Datum: tray underside z, grille face y = 0, middle x; mm.

- Carries two blowers in and out of a power module by hand.
- Guides 119.6 apart; ceiling z 37.1; rear stops at y 258.5, beyond x ±55.5.
- A ceiling dimple, 10 wide and 3 deep on the middle line, must pass, but block an inverted tray.
- Blowers, 25 high on a 1 mm floor: M3 threads ending at z 6, at (−46.5, 117), (31.5, 48), (−52.9, 198.3), (51.2, 199.2).
- Air roof: threads ending at z 26, at (53, 60), (53, 168). Its 6 x 1 tongue enters the floor at (51, 181).
- Rear plug: body 20 x 10 at z 14, floating 1.2; M3 screws at x ±16.
- Grille: 121 wide; its sides lap the tray's from y 14 to 30, and its hood covers the front 33.
- Pull 100 N; air 6 l/s in at the rear.
- 20,000 a year.

The tray is a shallow box, 119 mm wide and 36.1 mm high, stamped from 1 mm DC01. It is zinc plated after the grille is welded on.

The floor runs 16 mm out in front and turns up into a pull lip 10.5 mm high, or 12 mm at its rounded ends. Its middle 57 mm is hemmed for the fingers. At the lip's root, 100 N × 9 mm over an 88 mm width gives 61 MPa.

The side walls start at y 14, where the grille laps them, and are 2 mm lower under its hood. The rear wall meets the stops and has 68 vents, 5 mm square. They give about 1,700 mm², or 3.5 m/s at 6 l/s.

A notch 14 mm wide and 4 mm deep in the rear wall's top passes the dimple. Inverted, the tray's floor edge meets it. The plug's opening is 22.4 x 12.4 mm for its float. The 4.2 mm holes take clinched threads, since 1 mm sheet is too thin to tap for M3.

The model, in CadQuery:

```python
"""Tray."""

import cadquery as cq

T, R = 1, 0.5                                   # thickness, inner bend radius
BEND = R + T
LENGTH = 260
HEM_LEG = 3.5
CLINCH_D = 4.2
VENT = 5
VENT_PITCH = 6.2
KEY_D = 4
KEY_H = 3
TRAY_W, TRAY_H, TRAY_L = 119, 36.1, LENGTH - 1.5
HOOD_L = 33
LAP_Y = 14
LIP_Y, LIP_W, LIP_H, EAR_R, LIP_HEM_W = -16, 88, 10.5, 8.5, 57
EARS = ((-41, 38), (37, -31))
BLOWERS = (((-5.5, 79), 0), ((3, 197.5), 42))               # axis and turn
DUCT_END = 180
DUCT_SCREWS = ((53, 60), (53, 168))
TONGUE_AT = (51, DUCT_END + 1)
DUCT_TONGUE = 6
PLUG_Z = 14
PLUG_BODY = (20, 10)
FLOAT = 1.2
PLUG_EAR_X = 16
SIDES = (-1, 1)


def block(xs, ys, zs):
    """A box between two x, two y and two z."""
    size = [abs(b - a) for a, b in (xs, ys, zs)]
    return cq.Workplane().box(*size, centered=False).translate((min(xs), min(ys), min(zs)))


def span(size, middle=0):
    return middle - size / 2, middle + size / 2


def vents(y, middle, columns, rows):
    return (
        cq.Workplane("XZ", origin=(middle[0], y, middle[1]))
        .rarray(VENT_PITCH, VENT_PITCH, columns, rows)
        .rect(VENT, VENT)
        .extrude(T)
        .edges("|Y")
        .fillet(0.5)
    )


PLUG_EARS = [(side * PLUG_EAR_X, 0) for side in SIDES]
BLOWER_PLACES = [cq.Location((x, y, T), (0, 0, turn)) for (x, y), turn in BLOWERS]
BLOWER_SCREWS = [
    (place * cq.Location((x, y, 0))).toTuple()[0][:2] for place in BLOWER_PLACES for x, y in EARS
]

w, root = TRAY_W / 2, LIP_Y + BEND
hem_z = LIP_H - BEND

# floor with the pull lip and the back wall
ends = (
    block((0, w - BEND), (LIP_Y, TRAY_L), (0, TRAY_H))
    .edges("|X and <Z").fillet(BEND)
    .cut(
        block((0, w - BEND), (LIP_Y + T, TRAY_L - T), (T, TRAY_H))
        .edges("|X and <Z").fillet(R)
    )
    .cut(block((0, w), (LIP_Y, LIP_Y + T), (hem_z, TRAY_H)))
    .cut(block((LIP_W / 2, w), (LIP_Y, 0), (0, LIP_H)))
    .cut(block((LIP_HEM_W / 2, w), (LIP_Y, root), (BEND + 2, LIP_H)))
)
front = (
    cq.Workplane()
    .polyline([(0, root), (LIP_W / 2, root), (w, 0), (w, LAP_Y - 2), (0, LAP_Y - 2)])
    .close()
    .extrude(T)
)

# an ear at each end of the pull lip
ear = (
    cq.Workplane("XZ", origin=(LIP_W / 2 - EAR_R, LIP_Y + T, BEND + 2))
    .moveTo(EAR_R, 0)
    .threePointArc((0, EAR_R), (-EAR_R, 0))
    .close()
    .extrude(T)
    .cut(block(
        (LIP_HEM_W / 2, LIP_HEM_W / 2 + 1.3),
        (LIP_Y, LIP_Y + T),
        (hem_z - 0.5, hem_z - 0.5 + EAR_R),
    ))
)

# the lip's hem, folded inwards; inner radius T / 2
hem = (
    cq.Workplane("YZ")
    .moveTo(root - 1.5 * T, hem_z)
    .threePointArc((root, hem_z + 1.5 * T), (root + 1.5 * T, hem_z))
    .lineTo(root + 1.5 * T, hem_z - HEM_LEG)
    .lineTo(root + T / 2, hem_z - HEM_LEG)
    .lineTo(root + T / 2, hem_z)
    .threePointArc((root, hem_z + T / 2), (root - T / 2, hem_z))
    .close()
    .extrude(LIP_HEM_W / 2)
)

side_ys = (LAP_Y, TRAY_L - BEND)
side_wall = (
    block((0, w), side_ys, (0, TRAY_H))
    .edges(">X and <Z").fillet(BEND)
    .cut(block((0, w - T), side_ys, (T, TRAY_H)).edges(">X and <Z").fillet(R))
)

tray = (
    ends.union(front)
    .union(ear)
    .union(hem)
    .union(side_wall)
    .cut(block((0, w), (0, HOOD_L + 1), (TRAY_H - 2, TRAY_H)))
    .cut(vents(TRAY_L, (38.6, 19), 6, 5))
    .cut(vents(TRAY_L, (13.8, 28.3), 2, 2))
    .mirror("YZ", union=True)
)

back = (TRAY_L - T, TRAY_L)
plug_holes = (
    cq.Workplane("XZ", origin=(0, TRAY_L, PLUG_Z))
    .pushPoints(PLUG_EARS)
    .circle(CLINCH_D / 2)
    .extrude(T)
)
floor_holes = (
    cq.Workplane()
    .pushPoints([*BLOWER_SCREWS, *DUCT_SCREWS])
    .circle(CLINCH_D / 2)
    .extrude(T)
)
tray = (
    tray
    .cut(block(span(KEY_D + 2 * KEY_H + 4), back, (TRAY_H - KEY_H - 1, TRAY_H)))     # passes the case's dimple
    .cut(block(span(PLUG_BODY[0] + 2 * FLOAT), back, span(PLUG_BODY[1] + 2 * FLOAT, PLUG_Z)))
    .cut(plug_holes)
    .cut(block(span(DUCT_TONGUE + 1, TONGUE_AT[0]), span(T + 0.6, TONGUE_AT[1]), (0, T)))
    .cut(floor_holes)
)

result = tray
```
